Design the fork that carries a robot's tilting hand. Datum: wrist centre, X forward, Y left, tilt axis on Y.

- Rear: forearm face at X −372.5, 190 mm spigot, twelve M12 on 214 mm, 10 mm pin at Z 107.
- Motor, shaft forward: face at X −338.2, 110 mm spigot, four M8 on 145 mm.
- Tilt bearings 100 × 140 × 25: outer rings' backs at Y ±112. Inside each, a 100 × 120 × 10 seal from Y ±97 to ±107. The right bearing runs in grease, closed outside by a 120 × 140 × 10 seal from Y −139 to −149.
- Left, in oil: 100 mm gear cartridge at X −246.2, seated at Y 119; 62 mm bush at X −135.85, floor at Y 96.25; gears up to 229 mm across.
- Right: a 10 mm cable runs from the rear to the tilt axis.

The hand is 200 mm wide at its tool flange, 190 mm at the tilt axis and 163 mm at its tail. It tilts 130° each way, and its tail sweeps a 153 mm radius. Tilt torque peaks at 3.3 kNm. The bearings draw the fork's sides together with up to 10 kN. It runs at up to 70 °C. Low weight matters. 1,000 a year.

Weight at the end of an arm and a shape full of hollows both point to a cored sand casting in aluminium A356, milled from behind and from both sides.

The throat is 202 mm wide. Its back is a wedge with faces at 50° to X, so the hand can tilt 130° each way. The wedge's blunt nose lies at X −156, 3 mm outside the tail's sweep. Two dampers screw to its faces. Where the hand is narrower, the fork reaches into the throat: the bearing bosses to Y ±97, 2 mm clear of the hand, and the metal under the bush to Y 89.

The left cheek is a deep gear case. The right one needs room only for the cable, so behind its bearing it is solid, 31 mm thick, against the 10 kN that draws the sides together.

At 70 °C aluminium outgrows a 140 mm steel ring by about 0.07 mm, so both bearing seats are ground 0.1 mm small, in line. The M12 threads are 35 mm deep, because aluminium threads are weaker than the screws.

The model, in FreeCAD:

```python
"""Wrist fork."""

import math
import FreeCAD as App
import Part
from FreeCAD import Vector

FOREARM = 1592.5
RANGE = {1: (-170, 170), 2: (-65, 85), 3: (-180, 70), 4: (-300, 300), 5: (-130, 130), 6: (-360, 360)}
STOCK = 3  # on cast faces that are machined
LEAD_IN = 1
PITCH = {3: 0.5, 4: 0.7, 5: 0.8, 6: 1, 8: 1.25, 10: 1.5, 12: 1.75, 16: 2, 20: 2.5, 24: 3}
WAYS = {"+X": (1, 0, 0), "-X": (-1, 0, 0), "+Y": (0, 1, 0), "-Y": (0, -1, 0), "+Z": (0, 0, 1), "-Z": (0, 0, -1)}


class R(float):
    """A corner of an outline that is rounded; a plain number is a chamfer."""


class Fine(float):
    """The diameter of a seat that is too large for the boring head, and is ground to size in line with its fellows."""


def pos(x, y, z=0):
    return App.Placement(Vector(x, y, z), App.Rotation())


def rot(x=0, y=0, z=0):
    turn = App.Rotation(Vector(1, 0, 0), x) * App.Rotation(Vector(0, 1, 0), y) * App.Rotation(Vector(0, 0, 1), z)
    return App.Placement(Vector(0, 0, 0), turn)


HERE, FLIP = App.Placement(), rot(x=180)


def on(way, x=0, y=0, z=0):
    """A place whose Z points that way."""
    x_dir, z_dir = Vector(*WAYS["+Y" if "X" in way else "+X"]), Vector(*WAYS[way])
    return App.Placement(Vector(x, y, z), App.Rotation(x_dir, z_dir.cross(x_dir), z_dir, "ZXY"))


def up(z):
    return pos(0, 0, z)


def polar(r, angle):
    return r * math.cos(math.radians(angle)), r * math.sin(math.radians(angle))


def ring(at, circle, angles):
    """Places on a bolt circle: at these angles, or so many evenly spaced astride X."""
    if isinstance(angles, int):
        angles = [(k + 0.5) * 360 / angles for k in range(angles)]
    return [at * pos(*polar(circle / 2, a)) for a in angles]


def sunk(places, deep):
    return [at * up(-deep) for at in places]


def outline(points):
    """A face in XY through (x, y) or (x, y, corner)."""
    flat, ends, edges = [Vector(p[0], p[1], 0) for p in points], [], []
    for k, p in enumerate(points):
        here, size = flat[k], p[2] if len(p) > 2 else 0
        back, ahead = (flat[k - 1] - here).normalize(), (flat[(k + 1) % len(flat)] - here).normalize()
        leg, middle = size, None
        if isinstance(size, R):
            half = back.getAngle(ahead) / 2
            leg = size / math.tan(half)
            middle = here + (back + ahead).normalize() * (size / math.sin(half) - size)
        ends.append((here + back * leg, middle, here + ahead * leg))
    for (a, middle, b), (following, _, _) in zip(ends, ends[1:] + ends[:1]):
        if (a - b).Length > 1e-6:
            edges.append(Part.makeLine(a, b) if middle is None else Part.Arc(a, middle, b).toShape())
        if (b - following).Length > 1e-6:
            edges.append(Part.makeLine(b, following))
    return Part.Face(Part.Wire(edges))


def hull(circles, grow=0):
    """The face that a belt would enclose round these circles (x, y, r), listed anticlockwise."""
    normals = [math.degrees(math.atan2(b[1] - a[1], b[0] - a[0]) - math.acos((a[2] - b[2]) / math.dist(a[:2], b[:2])))
               for a, b in zip(circles, circles[1:] + circles[:1])]

    def rim(c, angle):
        return Vector(c[0], c[1], 0) + Vector(*polar(c[2] + grow, angle), 0)

    edges = []
    for k, c in enumerate(circles):
        start, end = normals[k - 1], normals[k]
        edges.append(Part.Arc(rim(c, start), rim(c, start + (end - start) % 360 / 2), rim(c, end)).toShape())
        edges.append(Part.makeLine(rim(c, end), rim(circles[(k + 1) % len(circles)], end)))
    return Part.Face(Part.Wire(edges))


def turned(profile, at=HERE):
    """Revolves a half section, given as (diameter, z) or (diameter, z, corner), about the place's Z."""
    half = outline([(p[0] / 2, *p[1:]) for p in profile])
    return half.revolve(Vector(0, 0, 0), Vector(0, 1, 0), 360).transformed((at * rot(x=90)).toMatrix())


def prism(face, at, z0, z1):
    return face.extrude(Vector(0, 0, z1 - z0)).transformed((at * up(z0)).toMatrix())


def boss(at, d, z0, z1):
    return Part.makeCylinder(d / 2, z1 - z0).transformed((at * up(z0)).toMatrix())


def seat(at, d, high, mouth=0, island=0):
    """What a round face or bore takes away above its floor; mouth: where its lead-in ends."""
    wide = d + 2 * LEAD_IN
    wall = [(d, mouth - LEAD_IN), (wide, mouth), (wide, high)] if mouth else [(d, high)]
    return turned([(island, 0), (d, 0), *wall, (island, high)], at)


def drilled(places, d, deep):
    return [turned([(0, 0), (d, 0), (d, -deep), (0, -deep - 0.3 * d)], at) for at in places]


def tapped(places, d, deep, pitch=None):
    pitch = pitch or PITCH[d]
    core, end = d - pitch, deep + 3 * pitch
    return [turned([(0, 0), (d, 0), (d, -deep), (core, -deep), (core, -end), (0, -end - 0.3 * core)], at) for at in places]


def centres(a, b):
    return a[0] * (a[1] + b[1]) / 2


def spline(points, start, end):
    """The smooth cubic that passes the points at 0, 1, 2 and so on, with these derivatives at its ends."""
    n = len(points)
    poles = [points[0], points[0] + start * (1 / 3), *points[1:-1], points[-1] - end * (1 / 3), points[-1]]
    for _ in range(60):
        for i in range(2, n):
            before, after = 3 if i == 2 else 2, 3 if i == n - 1 else 2
            poles[i] = (points[i - 1] * 12 - poles[i - 1] * before - poles[i + 1] * after) * (1 / (12 - before - after))
    curve = Part.BSplineCurve()
    curve.buildFromPolesMultsKnots(poles, [4] + [1] * (n - 2) + [4], [float(k) for k in range(n)], False, 3)
    return curve.toShape()


def flowing_section(x, y0, y1, z0, z1, n, mid, slope):
    """The outline across X at x: y0 to y1 wide at height mid, z0 to z1 high; n 2 is an ellipse, 6 nearly square. Both halves lean in from mid by the draft."""
    y, half, edges = (y0 + y1) / 2, (y1 - y0) / 2, []
    for high in (z1 - mid, z0 - mid):
        lean = min(slope * abs(high), 0.6 * half)
        turns = [k * math.pi / 400 for k in range(401)]
        rise = [abs(math.sin(t)) ** (2 / n) if 0 < k < 400 else 0 for k, t in enumerate(turns)]
        fine = [Vector(x, y + (half - lean * r) * math.copysign(abs(math.cos(t)) ** (2 / n), math.cos(t)), mid + high * r)
                for t, r in zip(turns, rise)]
        run = [0]
        for a, b in zip(fine, fine[1:]):
            run.append(run[-1] + (b - a).Length)
        points = [fine[0]]
        for k in range(1, 12):
            s = run[-1] * k / 12
            i = max(j for j, r in enumerate(run) if r <= s)
            points.append(fine[i] + (fine[i + 1] - fine[i]) * ((s - run[i]) / (run[i + 1] - run[i])))
        points.append(fine[-1])
        start, end = [Vector(0, -lean, way * high).normalize() * (run[-1] / 12) for way in (1, -1)]
        edges.append(spline(points, start, end))
    return Part.Wire(edges)


def evened(rows, count):
    """Rows at even steps, on curves that pass through the given ones and never overshoot them."""
    steps = [math.hypot(b[0] - a[0], max(abs(v - u) for u, v in zip(a[1:5], b[1:5]))) for a, b in zip(rows, rows[1:])]
    rates = [[(v - u) / h for u, v in zip(a, b)] for a, b, h in zip(rows, rows[1:], steps)]
    slopes = [rates[0], *([2 * p * q / (p + q) if p * q > 0 else 0 for p, q in zip(a, b)] for a, b in zip(rates, rates[1:])), rates[-1]]
    out = []
    for i in range(count):
        s, k = i * sum(steps) / (count - 1), 0
        while k < len(steps) - 1 and s > steps[k]:
            s, k = s - steps[k], k + 1
        t, h = s / steps[k], steps[k]
        out.append([(1 + 2 * t) * (1 - t) ** 2 * a + t * (1 - t) ** 2 * h * p + t * t * (3 - 2 * t) * b + t * t * (t - 1) * h * q
                    for a, b, p, q in zip(rows[k], rows[k + 1], slopes[k], slopes[k + 1])])
    return out


def flowing(rows, count=20, draft=1.5):
    """A smooth solid along X through rows (x, y0, y1, z0, z1, n, mid)."""
    sections = [flowing_section(*row, math.tan(math.radians(draft))) for row in evened(rows, count)]
    return Part.makeLoft(sections, True, False, False, 8)


MOTOR_CORNER, MOTOR_CIRCLE, MOTOR_SCREW, MOTOR_SPIGOT = 165, 145, 8, 110
COVER_DOWEL, COVER_DOWEL_LONG = 6, 16
WRIST_PIN = 10
PINION_5, FIRST_WHEEL_5 = (1.75, 13), (1.75, 113)  # module, teeth
COUNTER_5, TILT_WHEEL = (4, 12), (4, 56)
TILT_BEARING_OUTSIDE = 140
COUNTER_BEARING_WIDE = 16.25
TILT_SEAL_OUTSIDE, TILT_SEAL_WIDE = 120, 10


def milled(spigot):
    """A large seat that places no gear or bearing is circled; with its spigot's own play it outlasts the mill's scatter."""
    return spigot + (0.12 if spigot > 200 else 0.08)  # wider than a bored H7


def dowel_holes(places):
    return drilled(places, COVER_DOWEL, COVER_DOWEL_LONG / 2 + 2)


def zero_hole(at, deep=7):
    """Each axis has one in both its links: a gauge pin enters the two only at zero, where the turn count is set."""
    return drilled([at], 10, deep)


def motor_seat(at):
    """at is the motor's face, with Z along its shaft."""
    return [seat(at * FLIP, MOTOR_CORNER + 5, 8), seat(at * FLIP * up(-5), Fine(MOTOR_SPIGOT), 6, 5),
            *tapped(ring(at * FLIP, MOTOR_CIRCLE, 4), MOTOR_SCREW, 2 * MOTOR_SCREW)]


TILT_DAMPER_SCREWS = [(0, -27), (0, 27)]
BUSH = 62
BUSH_THROW = 0.1
BUSH_BACK = -7
TAKE_UP_5 = 0.15
EASE = BUSH_THROW  # by so much the first gear pair stands wider than its pitch circles, so that no setting of the eccentric bush leaves it less than 0.075 backlash


def bush_place(shaft):
    """The shaft's X lies on the line of centres; the throw stands across it, in the middle of its range."""
    return shaft * rot(z=90) * pos(-BUSH_THROW, 0) * up(-COUNTER_BEARING_WIDE)


def bush_seat(at, deep):
    return seat(at * up(BUSH_BACK), BUSH, deep + 1, deep)


TUBE_END = 1220
WRIST_SPIGOT = 190
WRIST_CIRCLE = 214
WRIST_BACK = TUBE_END - FOREARM
WRIST_ROWS = [(WRIST_BACK - STOCK, -120, 120, -120, 120, 2, 0), (-335, -122, 120, -120, 120, 2.2, 0), (-265, -132, 122, -121, 121, 3, 0),
              (-170, -137, 122, -123, 123, 4, 0), (-30, -134, 122, -118, 118, 5, 0)]
FORK_GAP, THROAT_TIP, THROAT_OFFSET = 101, -156, 112
THROAT_ANGLE = 180 - RANGE[5][1]
COUNTER_5_X = TAKE_UP_5 - centres(COUNTER_5, TILT_WHEEL)
BEVEL_X = COUNTER_5_X - centres(PINION_5, FIRST_WHEEL_5) - EASE
BEVEL_MOUNT = 92  # from motor 5's face to the apex
MOTOR_5 = on("+X", BEVEL_X - BEVEL_MOUNT)
LEFT, RIGHT = on("+Y"), on("-Y")
GEAR_CHEEK, CABLE_CHEEK = [(0, 0, 134), (BEVEL_X, 0, 100)], [(0, 0, 124), (-120, 0, 100)]
GEAR_FACE, GEAR_FLOOR, CABLE_FACE = 166, 119, 138  # the gear side is 28 wider, for straight teeth that bear the rated load
TILT_CUP = 112
TILT_CUP_SEAT = TILT_BEARING_OUTSIDE - 0.1  # the aluminium outgrows the cup by 0.07 at 70 C
TILT_SHOULDER, TILT_CAGE_ROOM = 132, 5
TILT_SEAL_AT = TILT_CUP - TILT_CAGE_ROOM - TILT_SEAL_WIDE
GREASE_BOSS = 164
GREASE_BOSS_TOP = 149
GREASE_PORTS = [RIGHT * rot(z=angle) * on("+X", CABLE_CHEEK[0][2], 0, TILT_CUP - 2) for angle in (-60, 60)]
CABLE_WEB = 132  # behind its bearing the right cheek is solid up to here, against the thrust of the two taper bearings
LEAD_WAY = [(-362, -98, R(8)), (-300, -112), (-250, -122), (-205, -122, R(6)), (-205, -145), (-136, -145), (-182, -105, R(8)), (-182, -70, R(8)), (-362, -70, R(8))]
LEAD_CLIP = RIGHT * pos(-135, 14, CABLE_WEB) * rot(z=30)  # the clip screwed on here aims the 10 mm cable past the bearing's boss
COUNTER_5_AT = 119.5
BUSH_5 = bush_place(pos(COUNTER_5_X, 0, COUNTER_5_AT))
ZERO_5 = RIGHT * pos(100, 0)
GEAR_COVER_SCREWS = [*ring(HERE, 253, (-90, -54, -18, 18, 54, 90)), *ring(pos(BEVEL_X, 0), 185, (100, 153, 207, 260))]
CABLE_COVER_SCREWS = [*ring(HERE, 232, (-90, -30, 30, 90)), *ring(pos(-120, 0), 184, (130, 230))]
GEAR_COVER_DOWELS = [*ring(HERE, 253, (0,)), *ring(pos(BEVEL_X, 0), 185, (180,))]
CARTRIDGE = 100
CARTRIDGE_SCREWS = ring(LEFT * pos(BEVEL_X, 0, GEAR_FLOOR), 114, 4)
TILT_DAMPERS = [rot(y=side * RANGE[5][1]) * on("+Z" if side > 0 else "-Z", 132, 0, -side * THROAT_OFFSET) for side in (-1, 1)]
TILT_DAMPER_HOLES = [at * pos(*p) for at in TILT_DAMPERS for p in TILT_DAMPER_SCREWS]
WRIST_HOLES = [on(way, -352, side * 105, z) for way, side in (("+Y", 1), ("-Y", -1)) for z in (-52, 52)]  # plugged after machining
WRIST_TIE_HOLES = drilled(sunk(WRIST_HOLES, -11), 10, 54)  # clamping holes
WRIST_CUTS = [
    seat(on("-X", WRIST_BACK), 246, 4),
    seat(on("-X", WRIST_BACK + 5), milled(WRIST_SPIGOT), 6, 5),
    *tapped(ring(on("-X", WRIST_BACK), WRIST_CIRCLE, 12), 12, 35),
    *drilled([on("-X", WRIST_BACK, 0, WRIST_CIRCLE / 2)], WRIST_PIN, 16),
    *motor_seat(MOTOR_5),
    seat(LEFT * pos(-105, 0, GEAR_FACE), 490, 4),
    seat(RIGHT * up(CABLE_FACE), 450, 4, island=GREASE_BOSS + 20),
    *(seat(side * up(TILT_CUP), Fine(TILT_CUP_SEAT), deep + 1, deep) for side, deep in ((LEFT, 21), (RIGHT, GREASE_BOSS_TOP - TILT_CUP))),
    *(seat(side * up(TILT_CUP - TILT_CAGE_ROOM), TILT_SHOULDER, TILT_CAGE_ROOM + 1) for side in (LEFT, RIGHT)),
    *(seat(side * up(TILT_SEAL_AT - 1), TILT_SEAL_OUTSIDE, 12, 11) for side in (LEFT, RIGHT)),
    seat(LEFT * pos(BEVEL_X, 0, GEAR_FLOOR), 138, 4),
    seat(LEFT * pos(BEVEL_X, 0, 94), CARTRIDGE, 26, GEAR_FLOOR - 94),
    bush_seat(LEFT * BUSH_5, 17.75),
    *zero_hole(ZERO_5 * up(109), 10),
    *tapped(GREASE_PORTS, 10, 10, 1),
    *drilled(GREASE_PORTS, 5.5, 60),
    *tapped([LEAD_CLIP], 6, 13),
    *tapped([LEFT * up(GEAR_FACE) * at for at in GEAR_COVER_SCREWS] + [RIGHT * up(CABLE_FACE) * at for at in CABLE_COVER_SCREWS], 6, 16),
    *tapped(TILT_DAMPER_HOLES, 6, 12),
    *tapped(CARTRIDGE_SCREWS, 6, 13),
    *dowel_holes([LEFT * up(GEAR_FACE) * at for at in GEAR_COVER_DOWELS]),
    *WRIST_TIE_HOLES,
]


def wrist_fork_skin():
    slope, apex = math.tan(math.radians(THROAT_ANGLE)), -THROAT_OFFSET / math.sin(math.radians(THROAT_ANGLE))
    throat = [(x, side * (apex - x) * slope) for x, side in ((-300, 1), (THROAT_TIP, 1), (THROAT_TIP, -1), (-300, -1))]
    skin = flowing(WRIST_ROWS)
    skin = skin.fuse(prism(hull(GEAR_CHEEK), LEFT, 70, GEAR_FACE + STOCK))
    skin = skin.fuse(prism(hull(CABLE_CHEEK), RIGHT, 70, CABLE_FACE + STOCK))
    skin = skin.cut(prism(outline([*throat, (200, -200), (200, 200)]), RIGHT, -FORK_GAP, FORK_GAP))
    skin = skin.fuse(turned([(0, FORK_GAP - 12), (74, FORK_GAP - 12), (98, FORK_GAP + 1), (0, FORK_GAP + 1)], LEFT * pos(COUNTER_5_X, 0)))  # floor of the bush seat
    for side in (LEFT, RIGHT):
        skin = skin.fuse(turned([(0, TILT_SEAL_AT), (146, TILT_SEAL_AT), (160, FORK_GAP + 1), (0, FORK_GAP + 1)], side))
    return skin.fuse(boss(RIGHT, GREASE_BOSS, CABLE_FACE, GREASE_BOSS_TOP)).removeSplitter()


def wrist_fork_room():
    """The solids that together fill the hollow of the casting."""
    chamber = outline([(-310, -120), (-276, -120), (-178, 0, R(12)), (-276, 120), (-310, 120)])
    barrel = boss(on("-X"), 216, 0, 310)
    room = [
        prism(chamber, LEFT, -28, 88).common(barrel),  # holds the bevel gears and their oil
        prism(chamber, RIGHT, 38, 96).common(barrel),
    ]
    room.append(prism(hull(GEAR_CHEEK, -15), LEFT, GEAR_FLOOR - 5, GEAR_FACE + 20).cut([
        boss(LEFT, 164, 100, TILT_CUP + 21),
        boss(LEFT * pos(BEVEL_X, 0), 134, 100, GEAR_FLOOR + STOCK),
    ]))
    room.append(prism(hull(CABLE_CHEEK, -16), RIGHT, 109, 160).cut([
        boss(RIGHT, GREASE_BOSS, 100, GREASE_BOSS_TOP),
        *(boss(at, 18, -50, 0) for at in GREASE_PORTS),
        Part.makeBox(220, 240, CABLE_WEB - FORK_GAP, Vector(-220, -120, FORK_GAP)).transformed(RIGHT.toMatrix()),
    ]))
    for side in (LEFT, RIGHT):
        room.append(turned([(0, 80), (114, 80), (114, TILT_CUP + STOCK), (134, TILT_CUP + STOCK), (134, 150), (0, 150)], side))
    room.append(turned([(0, -26), (103, -26, R(12)), (103, 96), (94, 96), (94, 140), (0, 140)], LEFT * pos(BEVEL_X, 0)))
    room.append(turned([(0, -70), (174, -70), (174, -STOCK), (46, -STOCK), (46, 60), (0, 60)], MOTOR_5))
    room.append(prism(outline(LEAD_WAY), HERE, -16, 16))  # way of the 10 mm cable, outside the motor's O-ring
    return room


fork = wrist_fork_skin()
fork = fork.cut(wrist_fork_room()).removeSplitter()
fork = fork.cut(WRIST_CUTS).removeSplitter()

result = fork
Part.show(result)
```
